Ultrasonic sensors look out through the sides of a robot's hood, 480 of them a year. Each needs a visible bezel that holds it and fixes it to the skin. Distances run along the sensor's axis.

- Skin: plastic, 3.2 mm thick, with a 30.5 mm hole.
- Seal outside the skin: a ring of 30 × 52 mm, 1.6 mm thick when clamped; the bezel covers it.
- Nut inside the skin: M30 × 1.5, 6 mm thick.
- Sensor: a soft-sleeved body 19.8 mm across and 23 mm long, pushed in from behind until its 25 mm collar stops against the bezel, and glued in.
- The sensor's face lies flush with the surface round it, and is protected from scrapes.
- Outdoors; painted to match the robot.

Bezel, thread and sensor bore share one axis, so I turn the part from 6061 bar, which threads cleanly and takes paint.

The head is 54 mm across and hides the 52 mm seal. It is 8 mm thick at the rim, and its middle is sunk by 1 mm, so a 4 mm rim stands proud and takes the scrapes. The sunk face lies 7 mm above the seal; with a 16 mm stem that makes 23 mm, exactly the sensor's length from collar to face.

Seal, skin and nut use 1.6 + 3.2 + 6 = 10.8 mm of the stem, which leaves 5.2 mm to start the nut. Behind the head a relief 3 mm long lets the threading tool run out. The nut stops 4.8 mm from the head, so it never reaches the relief. The 20 mm bore gives the sleeve 0.1 mm all round, and the wall at the relief is still 3.9 mm.

CAD program (FreeCAD, mm):

```python
"""Sonar disc. A bezel with an M30 x 1.5 stem; the transducer's own face lies flush in it."""

import FreeCAD as App
import Part
from FreeCAD import Vector

DISC_D = 54
DISC_T, DISC_STEM_D, DISC_STEM_L, TRANSDUCER_D = 8, 30, 16, 20


def oblong(u0, v0, u1, v1):
    return [(u1, v0), (u1, v1), (u0, v1), (u0, v0)]


def turn(profile):
    """Revolves the half section (radius, z) about Z."""
    points = [Vector(r, 0, z) for r, z in profile]
    face = Part.Face(Part.makePolygon(points + points[:1]))
    return face.revolve(Vector(0, 0, 0), Vector(0, 0, 1), 360)


def bore(d, z0, z1):
    return Part.makeCylinder(d / 2, z1 - z0, Vector(0, 0, z0))


DISC_BACK = [(DISC_STEM_D / 2 - 1, -DISC_STEM_L), (DISC_STEM_D / 2, 1 - DISC_STEM_L), (DISC_STEM_D / 2, 0), (DISC_D / 2, 0)]
DISC_FACE = [(DISC_D / 2, DISC_T), (DISC_D / 2 - 4, DISC_T), (DISC_D / 2 - 4, DISC_T - 1), (0, DISC_T - 1)]
DISC_RELIEF = oblong(DISC_STEM_D / 2 - 1.1, -3, DISC_STEM_D / 2, 0)

disc = turn([(0, -DISC_STEM_L), *DISC_BACK, *DISC_FACE])
rim = [e for e in disc.Edges
       if isinstance(e.Curve, Part.Circle)
       and abs(e.Curve.Radius - DISC_D / 2) < 1e-6
       and abs(e.Curve.Center.z - DISC_T) < 1e-6]
disc = disc.makeFillet(2, rim)
disc = disc.cut(turn(DISC_RELIEF))
disc = disc.cut(bore(TRANSDUCER_D, -DISC_STEM_L, DISC_T))

result = disc.removeSplitter()
Part.show(result)
```
